Cams, jacks and a belt work beneath the platen of a manual probe station. This cover hides them at the right of the front. It travels with the platen. Distances run from the platen's right front corner, leftward and down from its underside.

- A corner post, 66 mm tall, fills the first 8 mm flush with the platen's front edge. From 8 to 20 mm its face is set back 3 mm.
- A small block hangs from the platen with its middle at 46.5 mm. It is 24 mm wide and 16 mm tall, its face also set back 3 mm.
- The platen's front edge ends at 121.5 mm, where its opening begins. The cover should reach that far.
- Its outer face is flush with the platen's edge, with nothing standing proud.
- At the lowest setting the deck is 79 mm down.
- It comes off for yearly greasing.
- 60 a year.

A flat sheet is enough here, as post and block already give it faces to lie on. It is 5052 aluminium, 3 mm thick to fill the step in the post, cut by laser without bends. No tool has to be paid for at 60 a year.

The sheet is 113.3 mm long and 65.8 mm tall. That leaves a 0.2 mm gap at the post and under the platen, so it drops in without filing. Its lower edge ends level with the post, 13 mm above the deck at the lowest setting.

Three M3 screws hold it, their heads countersunk flush. Two go into the post, 10 mm from its top and bottom. On these alone the sheet would stand free for 107.5 mm, so a third goes into the hanging block and cuts that to 75 mm.

The sheet is linished and anodised black.

CAD program (CadQuery, mm):

```python
"""Right front skirt, seen from the front: x runs right, y up.

The origin lies 8.2 left of the platen's right front corner and 33 below the platen's underside.
MOUTH_X and CLEAT_X count from the platen's middle.
"""

import cadquery as cq

CLEARANCE = {2: 2.4, 2.5: 2.9, 3: 3.4, 4: 4.5, 5: 5.5, 6: 6.6}
SUNK_HEAD = 2.24  # ISO 10642, times the thread
SHEET_T, SEAM = 3, 0.2  # the sheet, and its gap at the post and under the platen
SHEET_SCREW_EDGE = 10  # from the top and bottom of the post
PLATEN_W = 445
MOUTH_X = 101
SKIRT_H = 66
SKIRT_FACE = 8
SKIRT_SCREW = 14
SKIRT_END = PLATEN_W / 2 - SKIRT_FACE - SEAM
CLEAT_X = 176


def front_skirt_screws():
    """From the skirt's outer end."""
    x = PLATEN_W / 2 - SKIRT_SCREW - SKIRT_END
    y = SKIRT_H / 2 - SHEET_SCREW_EDGE
    return [(x, y), (x, -y), (CLEAT_X - SKIRT_END, y)]


def skirt_sheet(x0, x1, screws):
    """A skirt, its outer face on z = 0."""
    return (
        cq.Workplane("XY", origin=(x0, -SKIRT_H / 2, -SHEET_T))
        .box(x1 - x0, SKIRT_H - SEAM, SHEET_T, centered=False)
        .faces(">Z")
        .workplane(origin=(0, 0, 0))
        .pushPoints(screws)
        .cskHole(CLEARANCE[3], SUNK_HEAD * 3, 90)
    )


result = skirt_sheet(MOUTH_X - SKIRT_END, 0, front_skirt_screws())
```
